Our supply delivers 10 kV rms (14.1 kV peak) through a lead with a sprung 4 mm pin on an insulated stem, 8.5 mm in diameter and 100 mm long. Design the insulator that receives the stem and keeps the live contact out of reach. Distances run along its axis from the rear wall's outer face, outward positive.

The steel wall is 1.5 mm thick and has a 24 mm hole. On its outside lies a 2 mm insulating plate, whose 16.3 mm hole has one flat 7.15 mm from the axis. The plate is slipped on from the inner end, and four M2.5 screws then hold it to the wall.

A brass contact closes the inner end. It has an M10 × 1 nose, 10 mm long, and a 14 mm shoulder behind it. The nose's tip must lie 100 mm behind the mouth, and live metal needs at least 100 mm of surface path to the mouth.

The insulator must not turn in the wall. Indoors, 0 to 35 °C, with stray ozone. 300 a year.

PTFE suits the job: ozone doesn't attack it, its surface resists tracking, and the stem slides in it without grease. It can be turned from bar, so 300 a year need no mould.

The lead's stem sets the length. From the mouth, 7 mm outside the wall, the bore runs 100 mm to the contact's tip. Another 10 mm holds the nose, so the tube is 110 mm long. At 14.1 kV the path in the bore sees 0.14 kV/mm.

The bore is 9 mm, 0.25 mm clear of the stem all round, with a small countersink at the mouth. The inner end is tapped M10 × 1 to 12 mm, 2 mm deeper than the nose, so the contact stops on its shoulder.

An 18.5 mm head rests on the plate. Behind it the M16 × 1 neck takes a plastic nut, and a flat 7 mm from the axis keys it in the plate. The tail is 14 mm in diameter, so plate and nut pass over it. Its wall is 2.5 mm, and 2 mm round the thread.

CAD program (FreeCAD, mm):

```python
"""Socket tube."""

import FreeCAD as App
import Part
from FreeCAD import Vector

PLATE_T = 2
NECK_D = 16
NECK_END = -7
TUBE_D, TUBE_TOP, TUBE_BORE = 18.5, 7, 9
TUBE_TAIL_D, TUBE_FLAT, CREEPAGE = 14, 7, 100
CONTACT_THREAD = 10
CONTACT_NOSE = 10
TUBE_TAP = 12
TUBE_END = TUBE_TOP - CREEPAGE - CONTACT_NOSE

# half section as (radius, height), from the mouth of the bore outwards and down
section = [
    (TUBE_BORE / 2 + 0.5, TUBE_TOP),
    (TUBE_D / 2 - 0.5, TUBE_TOP),
    (TUBE_D / 2, TUBE_TOP - 0.5),
    (TUBE_D / 2, PLATE_T),
    (NECK_D / 2, PLATE_T),
    (NECK_D / 2, NECK_END + 0.5),
    (NECK_D / 2 - 0.5, NECK_END),
    (TUBE_TAIL_D / 2, NECK_END),
    (TUBE_TAIL_D / 2, TUBE_END + 0.5),
    (TUBE_TAIL_D / 2 - 0.5, TUBE_END),
    (CONTACT_THREAD / 2, TUBE_END),
    (CONTACT_THREAD / 2, TUBE_END + TUBE_TAP),
    (TUBE_BORE / 2, TUBE_END + TUBE_TAP),
    (TUBE_BORE / 2, TUBE_TOP - 0.5),
]
points = [Vector(r, 0, z) for r, z in section]
profile = Part.Face(Part.makePolygon(points + points[:1]))
tube = profile.revolve(Vector(0, 0, 0), Vector(0, 0, 1), 360)

# flat on the side of the neck
flat = Part.makeBox(NECK_D, 2, PLATE_T - NECK_END, Vector(-NECK_D / 2, TUBE_FLAT, NECK_END))
tube = tube.cut(flat)

result = tube
Part.show(result)
```
